This piece joins a mower's crankshaft to the turning half of an electromagnetic clutch, and carries flux. Heights are from its lower end, which rests on the shaft's 35 mm shoulder.

- Shaft: 25.4 mm, 6.35 mm keyway, reaching up to 45 mm.
- 0 to 14 mm: ball bearing, bore 35. Then a 1.5 mm shim, 45 mm across.
- Up to 32.2 mm: a fixed pole ring, bore 56, with a 0.4 mm magnetic gap.
- 32.8 to 36 mm: a steel rotor, bore 48, which must never slip.
- From 42.8 mm: the pulley's 37 mm bore, which turns separately.
- From 51.3 mm: the pulley's bearing, bore 30, 16 wide. A spacer's 30 mm spigot enters it 10 mm from above.
- Loads: 142 N m; 2,800 N of belt pull at 59.5 mm; a 7/16 inch bolt at 70 N m clamps spacer, bearing and hub.
- 20,000 a year, outdoors.

Torque, clamping force and flux all pass through this piece, so it is of C45 steel, turned from bar in two chuckings and blackened.

The key is part of the hub: the bore is broached round it, 6.3 mm wide. 142 N m at 12.7 mm is 11.2 kN. Over the 41 mm of full key on the shaft, that shears it with 43 MPa. A 27 mm countersunk mouth leads the shaft in.

The bolt clamps with about 70/(0.2 × 0.0111) = 31.5 kN. The 36 mm neck takes this under the bearing's ring on 214 mm², at 147 MPa, less than half the yield.

The bearing seats are 35.01 and 30.01 mm, for a light press. The nose is only 5.5 mm long, which leaves 10.5 mm for the spigot. The middle is 55.2 mm across and keeps the 0.4 mm gap. Above it a knurl bites into the rotor's bore, and a 0.8 mm lip, staked out to 51.2 mm, holds the rotor down.

CAD program (CadQuery, mm):

```python
"""Hub."""

import cadquery as cq

KNURL_FIT = 0.08  # of the hub in the rotor; the knurl's crests bite 0.15 a side
SHAFT_FIT = 0.01
RADIAL_GAP = 0.4  # between rotor and field
STROKE = 0.38  # of the armature
NOSE_D = 30  # 6206
JOURNAL_D, FIELD_BEARING_W = 35, 14  # 6007
SHOULDER_D = 56
SHELL_H = 32
BORE, KEY_W, KEY_R, PILOT_D, MOUTH_D = 25.42, 6.3, 9.5, 18.5, 27
KNURL_D, KNURL_L, NECK_D, NOSE_L, RELIEF = 48, 4.7, 36, 5.5, 0.4
SHIM_T = 1.5
PEEN_BORE, PEEN_D, PEEN_T = 44, 51.2, 0.8  # the lip that is staked over the rotor
ROTOR_SHEET = 3.42
ROTOR_SKIM = 0.22
ARMATURE_T = 4.6
SPRING_T = 0.76
SPRING_DROP = 1
FLOOR_H = 8.5
HOLDER_H = 9
SHELL_Z = 10
FLANGE_Z = SHELL_Z + SHELL_H
PLATE_Z = FLANGE_Z + HOLDER_H
ARMATURE_Z = PLATE_Z - ARMATURE_T
ROTOR_Z = ARMATURE_Z - STROKE  # its friction face
ROTOR_SEAT_Z = ROTOR_Z - ROTOR_SHEET + ROTOR_SKIM
SPRING_Z = PLATE_Z + SPRING_DROP
PULLEY_Z = SPRING_Z + SPRING_T
BEARING_Z = PULLEY_Z + FLOOR_H
HUB_D = SHOULDER_D - 2 * RADIAL_GAP
HUB_H = BEARING_Z + NOSE_L - SHELL_Z

shoulder, seat, neck = FIELD_BEARING_W + SHIM_T, ROTOR_SEAT_Z - SHELL_Z, BEARING_Z - SHELL_Z
journal_r, nose_r, knurl_r = (JOURNAL_D + SHAFT_FIT) / 2, (NOSE_D + SHAFT_FIT) / 2, (KNURL_D + KNURL_FIT) / 2


def hub_faces():
    """The hub's outside from each end to its widest: journal, relief and shoulder; nose, neck and knurled rotor seat."""
    lower = [(journal_r - 0.4, 0), (journal_r, 1), (journal_r, shoulder - 1.7), (journal_r - RELIEF, shoulder - 0.9),
             (journal_r - RELIEF, shoulder), (HUB_D / 2, shoulder), (HUB_D / 2, seat)]
    upper = [(nose_r - 0.3, HUB_H), (nose_r, HUB_H - 0.6), (nose_r, neck), (NECK_D / 2, neck), (NECK_D / 2, seat + KNURL_L),
             (knurl_r - 0.3, seat + KNURL_L), (knurl_r, seat + KNURL_L - 0.5), (knurl_r, seat)]
    return lower, upper


def circles_at(body, z):
    """The body's circular edges at height z."""
    return body.edges("%CIRCLE").filter(lambda edge: abs(edge.Center().z - z) < 0.01)


staked = True

# The nose centres the pulley bearing; the mower's spacer and bolt fill the rest of its bore and clamp it
lower, upper = hub_faces()
hub = (
    cq.Workplane("XZ")
    .polyline([(0, 0), *lower, *upper[::-1], (0, HUB_H)])
    .close()
    .revolve(360, (0, 0, 0), (0, 1, 0))
)
hub = circles_at(hub, shoulder).fillet(0.5)
hub = circles_at(hub, neck).edges(cq.selectors.RadiusNthSelector(0)).fillet(0.5)
hub = circles_at(hub, seat + KNURL_L).edges(cq.selectors.RadiusNthSelector(0)).fillet(1.5)

# the lead-in for the crankshaft
hub = hub.faces("<Z").workplane(origin=(0, 0, 0)).cskHole(PILOT_D, MOUTH_D, 90)

key = cq.Workplane("XY").center(0, -KEY_R - KEY_W / 2).rect(KEY_W, KEY_W).extrude(HUB_H)
hub = hub.cut(cq.Workplane("XY").circle(BORE / 2).extrude(HUB_H).cut(key))

if staked:
    lip = cq.Sketch().circle(PEEN_D / 2).circle(PEEN_BORE / 2, mode="s")
    rotor_face = cq.Workplane("XY", origin=(0, 0, ROTOR_Z - SHELL_Z))
    hub = hub.cut(rotor_face.placeSketch(lip).extrude(KNURL_L))
    hub = hub.union(rotor_face.placeSketch(lip).extrude(PEEN_T))

result = hub
```
